Design the hoop of a light rover wheel, which joins the spokes to the gripping blades. Ten a year are needed.

Angles run round the wheel axis; widths are centred on the wheel's mid-plane.

- Twelve blades sit outside at 15°, 45° and so on. Their feet are curved to a 100 mm radius, 40 mm long and 28 mm wide.
- Each foot takes two 4.8 mm blind rivets, 7° to either side of its blade.
- Three spokes at 30°, 150° and 270° end 98.4 mm from the axis, tapped M5. Their screws come from outside, with 9.5 mm heads.
- One blade may take 65 N towards the axis. Drive torque peaks at 1.5 N·m.
- It runs in abrasive simulant, and the wheel must be as light as possible.

Between the feet at 100 mm and the spoke ends at 98.4 mm there is room for 1.5 mm of metal and 0.1 mm of play. A 28 mm width supports the feet fully.

A ring cut from thick tube would waste most of its metal. At ten a year, a 6061 strip is pierced flat, rolled to a hoop, butt welded, dressed flush and anodised. The weld lies at 90°, in a gap between two feet and midway between two spokes, so neither rivets nor spoke screws cross it.

As a straight strip clamped at the spokes, with the load on a blade 78 mm from one and 130 mm from the other, the rim would see 65 × 78 × 130² / 208² = 2.0 N·m, or 235 MPa across a spoke screw's hole. The curve lowers that, but the weld is softer than the strip and needs a proof load. There are 24 rivet holes of 5 mm and six 5.5 mm holes, three of which take the spoke screws.

The model, in FreeCAD:

```python
"""Rim."""

import FreeCAD as App
import Part
from FreeCAD import Vector

CLEAR = {2: 2.4, 3: 3.4, 4: 4.5, 5: 5.5}  # ISO 273 medium
RIM_D = 200
RIM_W = 28
RIM_T = 1.5
GROUSERS = 12
RIVET_HOLE = 5
RIVET_ANGLE = 7
SPOKES = 3
RIM_R = RIM_D / 2
STEP = 360 / GROUSERS
SPOKE_ANGLES = [30 + k * 360 / SPOKES for k in range(SPOKES)]
GROUSER_ANGLES = [STEP / 2 + k * STEP for k in range(GROUSERS)]
RIVET_ANGLES = [a + way * RIVET_ANGLE for a in GROUSER_ANGLES for way in (-1, 1)]
RIM_HOLES = [(a, RIVET_HOLE) for a in RIVET_ANGLES] + [(a + k * STEP, CLEAR[5]) for a in SPOKE_ANGLES for k in (0, 1)]


def radial(angle, r):
    """A frame at radius r whose z points away from the wheel axis."""
    turn = App.Placement(Vector(0, 0, 0), App.Rotation(Vector(0, 0, 1), angle))
    return turn * App.Placement(Vector(r, 0, 0), App.Rotation(Vector(0, 1, 0), 90))


base = Vector(0, 0, -RIM_W / 2)
rim = Part.makeCylinder(RIM_R, RIM_W, base).cut(Part.makeCylinder(RIM_R - RIM_T, RIM_W, base))

holes = []
for angle, d in RIM_HOLES:
    hole = Part.makeCylinder(d / 2, 4 * RIM_T)
    hole.Placement = radial(angle, RIM_R - 2 * RIM_T)
    holes.append(hole)
rim = rim.cut(holes)

result = rim
Part.show(result)
```
